The belt motor of a laboratory shaker hangs in a notch of a cast base. This part carries it there and lets the belt be tensioned. In mm from the motor's axis; the belt runs toward +x, and heights count from the base's flat top.
- Motor: 42 across, 0.29 kg, 80 N mm, front face at height 0. A boss on it is 15 across and 2 high. Four M3 threads, 6 deep, lie at radius 12.5, at 45° to x.
- Base: the notch is 47 wide in y; M4 threads at (0, ±32).
- The motor must shift 2.5 either way along x.
- A belt wheel, 16 across at its lower end, turns on the motor's shaft from height 4 up.
- Another shaft, 15 across, turns at (30, −44).
- Belt pull: 80 / 13 = 6 N, plus its tension.
- Dry, warm housing.
- 3,000 a year.

Motor face and base top lie at one height, so a flat plate across the notch holds the motor without a bend. It is laser cut from 3 mm mild steel and zinc plated against rust.

At 80 mm long it rests on 16.5 mm of base on either side of the 47 mm notch. At 38 mm wide it stays about 3 mm clear of the neighbouring shaft, even when shifted fully toward it.

A 15.3 mm hole centres the motor by its boss, and four 3.4 mm holes pass its screws. The 3 mm thickness swallows the 2 mm boss and leaves 1 mm under the belt wheel. An M3 x 8 screw then enters the motor by 5 mm, short of the thread's end at 6 mm.

The two holes toward the base are slots along x, 4.5 mm wide and 9.5 mm long. They let plate and motor slide 2.5 mm either way before the M4 screws are tightened, so the belt is tensioned without a separate idler.

CAD program (OpenSCAD, mm):

```openscad
// Motor plate.

$fn = 96;

motor_plate_size = [38, 80];
motor_plate_r = 4;
motor_plate_t = 3;
motor_plate_y = 32;
motor_screws = [for (a = [45 : 90 : 315]) 12.5 * [cos(a), sin(a)]];
eps = 0.01;

module rounded_rectangle(size, r) {
    offset(r) square([size.x - 2 * r, size.y - 2 * r], center = true);
}

module slot(length, d) {
    hull()
        for (x = [-length / 2, length / 2])
            translate([x, 0]) circle(d = d);
}

module plate() {
    difference() {
        linear_extrude(motor_plate_t)
            rounded_rectangle(motor_plate_size, motor_plate_r);

        translate([0, 0, -eps])
            linear_extrude(motor_plate_t + 2 * eps) {
                circle(7.65);
                for (p = motor_screws)
                    translate(p) circle(1.7);
                for (y = [-motor_plate_y, motor_plate_y])  // slots to tension the belt
                    translate([0, y]) slot(5, 4.5);
            }
    }
}

plate();
```
